- Closes the front of a servo motor, carries its front bearing and bolts it to the machine. Distances run rearward from the mounting face.
- Machine: bore for a 110 h7 pilot, 5 high; four M8 screws on a 145 circle, on the diagonals of a 130 square.
- Motor frame: starts at 15, with a register bore of 119, 6.5 deep, and M5 threads at (35.5, 58) from the axis and its three quarter turns. The joint must seal.
- Bearing 25 x 52 x 15, from 7 to 22. It locates the shaft in both directions.
- Shaft seal 40 outside, 7 wide, from -3 to 4.
- The winding fills radius 36 to 54.5 from 15 on, and out to radius 58 from 21.6. The rotor turns within radius 35.5 from 28 on.
- Loads: 1,230 N radial at the bearing, 300 N inward, 30 N m between frame and machine.
- Hosed down in use. 10,000 a year.

Bearing seat, seal bore, pilot and register all need turning, but the body between them doesn't. I cast it in A356 in a gravity die, which pays at 10,000 a year, and turn only the fits and the joint faces.

The 52.02 seat has a shoulder at 7 and a circlip groove at 22. An outward pull goes into the shoulder, the 300 N push into the circlip. The groove is 2.15 wide for a 2 mm circlip, so a 0.15 shim goes between bearing and circlip to take up the play. Nearly 4 mm of hub remains outside the groove.

A 4 mm web joins hub and rim, with four ribs on each side towards the diagonals. The inner ribs end at 12.5, clear of the winding. Pockets behind the corners leave 5 mm of plate and 14 mm bosses under the M8 heads.

The spigot is 118.92 across and 6 long, so it doesn't bottom in the register. Its groove, 2 wide, takes an O-ring. The M5 heads sink 4.5 deep, below the mounting face.

The model, in CadQuery:

```python
"""Front flange."""

from math import cos, radians, sin, tan
import cadquery as cq

SQUARE = 130
HALF = SQUARE / 2
STOCK = 0.5  # left on the castings for machining
DRAFT, CORE_DRAFT = 1.2, 2.5
FLANGE_T, FLANGE_CORNER = 15, 7
PILOT_D, PILOT_H, PILOT_RIM = 110, 5, 4.5  # 130 servo flange: pilot 110 h7
MOUNT_PCD, MOUNT_D = 145, 9  # 130 servo flange: four M8 bolts
DISH_Z, WEB = 2.5, 4
NOSE_Z, NOSE_D = -3, 45
HUB_Z, HUB_D = -1, 61
HUB_END = 26.5
RIB_W = 4
INNER_RIB_Z = 12.5  # 2.5 short of the winding
TIE = (35.5, 58)  # one of the four M5 screws that hold each end to the frame
TIE_SINK_D, TIE_SINK = 11, 4.5
SEAL_D, SEAL_W = 40, 7
THROAT_D, RELIEF_D = 36, 45
FRONT_BEARING, FRONT_BEARING_Z = (25, 52, 15), 7  # 6205
FRONT_BEARING_END = FRONT_BEARING_Z + FRONT_BEARING[2]
SEAT_PLAY = 0.02
BORE_GROOVE = (55, 2.15)  # DIN 472 for 52
REGISTER_D, SPIGOT_L, SPIGOT_BORE, SPIGOT_PLAY = 119, 6, 110, 0.08
O_GROOVE_D, O_GROOVE_W, O_GROOVE_AT = 116.6, 2, 3
CLEAR = {3: 3.4, 4: 4.5, 5: 5.5}


def polar(radius, angle):
    return radius * cos(radians(angle)), radius * sin(radians(angle))


def turned(point, angle):
    x, y = point
    c, s = polar(1, angle)
    return c * x - s * y, s * x + c * y


def outline(corners, plane):
    """A closed wire through corners (u, v) or (u, v, fillet radius), the first one sharp."""
    points = [cq.Vector(c[0], c[1], 0) for c in corners]
    path = plane.moveTo(*corners[0])
    for k, corner in enumerate(corners[1:], 1):
        if len(corner) == 2:
            path = path.lineTo(*corner)
            continue
        point = points[k]
        back = (points[k - 1] - point).normalized()
        on = (points[(k + 1) % len(points)] - point).normalized()
        half = back.getAngle(on) / 2
        leg, rise = corner[2] / tan(half), corner[2] / sin(half) - corner[2]
        start, end = point + back * leg, point + on * leg
        middle = point + (back + on).normalized() * rise
        path = path.lineTo(start.x, start.y).threePointArc((middle.x, middle.y), (end.x, end.y))
    return path.close()


def revolved(corners):
    """Body of revolution about Z from its half section (radius, z)."""
    return outline(corners, cq.Workplane("XZ")).revolve(360, (0, 0, 0), (0, 1, 0))


def ring(inner_d, outer_d, z0, z1):
    return revolved([(inner_d / 2, z0), (outer_d / 2, z0), (outer_d / 2, z1), (inner_d / 2, z1)])


TIES = [turned(TIE, 90 * k) for k in range(4)]


def front_flange_casting():
    pilot, hub, rear = PILOT_D / 2, HUB_D / 2, FLANGE_T + STOCK
    spigot, seat, seal = REGISTER_D / 2 + STOCK, FRONT_BEARING[1] / 2 - STOCK, SEAL_D / 2 - STOCK
    tip, floor, throat = FLANGE_T + SPIGOT_L, DISH_Z + WEB, THROAT_D / 2 - STOCK

    casting = (
        cq.Workplane("XY", origin=(0, 0, rear))
        .placeSketch(cq.Sketch().rect(SQUARE, SQUARE).vertices().fillet(FLANGE_CORNER))
        .extrude(-FLANGE_T - 2 * STOCK, taper=DRAFT)
        .cut(cq.Workplane("XY").cylinder(4 * FLANGE_T, pilot + 0.2))
    )
    casting = casting.union(revolved([
        (seal, NOSE_Z), (NOSE_D / 2, NOSE_Z), (NOSE_D / 2 + 1.5, HUB_Z, 1), (hub, HUB_Z, 1.5), (hub + 0.5, DISH_Z, 1.5),
        (pilot - PILOT_RIM - 1, DISH_Z, 2), (pilot - PILOT_RIM, -PILOT_H, 1), (pilot + STOCK, -PILOT_H),
        (pilot + STOCK + 0.2, -STOCK), (pilot + 1, rear), (spigot + 0.2, rear), (spigot, tip), (SPIGOT_BORE / 2, tip),
        (SPIGOT_BORE / 2 - 0.7, floor, 2), (hub + 1.5, floor, 2), (hub + 0.7, HUB_END), (seat, HUB_END),
        (seat - 0.7, FRONT_BEARING_Z + STOCK, 1), (throat, FRONT_BEARING_Z + STOCK), (throat - 0.3, NOSE_Z + SEAL_W - STOCK),
        (seal - 0.4, NOSE_Z + SEAL_W - STOCK, 0.8)]))

    outer_rib = outline(
        [(-RIB_W / 2 - 0.3, DISH_Z + 1), (-RIB_W / 2, HUB_Z + 0.3, 1.3), (RIB_W / 2, HUB_Z + 0.3, 1.3),
         (RIB_W / 2 + 0.3, DISH_Z + 1)],
        cq.Workplane("YZ", origin=(hub - 2, 0, 0))).extrude(pilot - hub - 1)
    inner_rib = outline(
        [(-RIB_W / 2, floor - 1), (RIB_W / 2, floor - 1), (RIB_W / 2 - 0.5, INNER_RIB_Z, 1),
         (0.5 - RIB_W / 2, INNER_RIB_Z, 1)],
        cq.Workplane("YZ", origin=(hub - 2, 0, 0))).extrude(pilot - hub + 3)
    for k in range(4):
        for rib in (outer_rib, inner_rib):
            casting = casting.union(rib.rotate((0, 0, 0), (0, 0, 1), 45 + 90 * k))

    # pockets behind each corner
    depth, mount = rear - WEB - 1, polar(MOUNT_PCD / 2, 45)
    lean = depth * tan(radians(CORE_DRAFT))
    u0, v0, end = TIE[0], 22, HALF - 3
    corner_core = (
        cq.Workplane("XY", origin=((u0 + end) / 2, (v0 + end) / 2, rear))
        .placeSketch(cq.Sketch().rect(end - u0, end - v0).vertices().fillet(4))
        .extrude(-depth, taper=CORE_DRAFT)
    )
    for (x, y), radius in (((0, 0), spigot + 0.7), (mount, 7), (TIE, 6.6)):
        boss = cq.Solid.makeCone(radius + lean, radius, depth, cq.Vector(x, y, rear - depth))
        corner_core = corner_core.cut(cq.Workplane(obj=boss))
    corner_core = corner_core.cut(
        cq.Workplane("YZ")
        .polyline([(-1.5, rear), (1.5, rear), (1.5 + lean, rear - depth), (-1.5 - lean, rear - depth)])
        .close()
        .extrude(SQUARE)
        .rotate((0, 0, 0), (0, 0, 1), 45)
    )
    for k in range(4):
        casting = casting.cut(corner_core.rotate((0, 0, 0), (0, 0, 1), 90 * k))
    return casting


def spigot_cut(face, way):
    """What the lathe takes off round a spigot that leaves the face at this z along way (1 or -1)."""
    r, near, far = (REGISTER_D - SPIGOT_PLAY) / 2, O_GROOVE_AT - O_GROOVE_W / 2, O_GROOVE_AT + O_GROOVE_W / 2
    steps = [(SQUARE, 0), (r, 0), (r, near), (O_GROOVE_D / 2, near), (O_GROOVE_D / 2, far), (r, far),
             (r, SPIGOT_L - 0.5), (r - 1, SPIGOT_L + 0.5), (SQUARE, SPIGOT_L + 0.5)]
    return revolved([(radius, face + way * z) for radius, z in steps])


casting = front_flange_casting()
pilot, seat, seal = PILOT_D / 2, (FRONT_BEARING[1] + SEAT_PLAY) / 2, SEAL_D / 2
flange = (
    casting
    .cut(revolved([(SQUARE, 0), (pilot, 0), (pilot, 0.5 - PILOT_H), (pilot - 1, -PILOT_H - 0.5), (SQUARE, -PILOT_H - 0.5)]))
    .cut(spigot_cut(FLANGE_T, 1))
    .cut(revolved([
        (0, NOSE_Z - 1), (seal + 2, NOSE_Z - 1), (seal, NOSE_Z + 1), (seal, NOSE_Z + SEAL_W), (THROAT_D / 2, NOSE_Z + SEAL_W),
        (THROAT_D / 2, FRONT_BEARING_Z - 0.7), (RELIEF_D / 2, FRONT_BEARING_Z - 0.7), (RELIEF_D / 2, FRONT_BEARING_Z),
        (seat, FRONT_BEARING_Z), (seat, HUB_END - 0.5), (seat + 1, HUB_END + 0.5), (0, HUB_END + 0.5)]))
    .cut(ring(THROAT_D, BORE_GROOVE[0], FRONT_BEARING_END, FRONT_BEARING_END + BORE_GROOVE[1]))
)

front = cq.Workplane("XY")
back = cq.Workplane("XY", origin=(0, 0, FLANGE_T))
flange = flange.copyWorkplane(back).polarArray(MOUNT_PCD / 2, 45, 360, 4).hole(MOUNT_D)
flange = flange.copyWorkplane(back).pushPoints(TIES).hole(CLEAR[5])
flange = flange.copyWorkplane(front).pushPoints(TIES).circle(TIE_SINK_D / 2).cutBlind(TIE_SINK)

result = flange
```
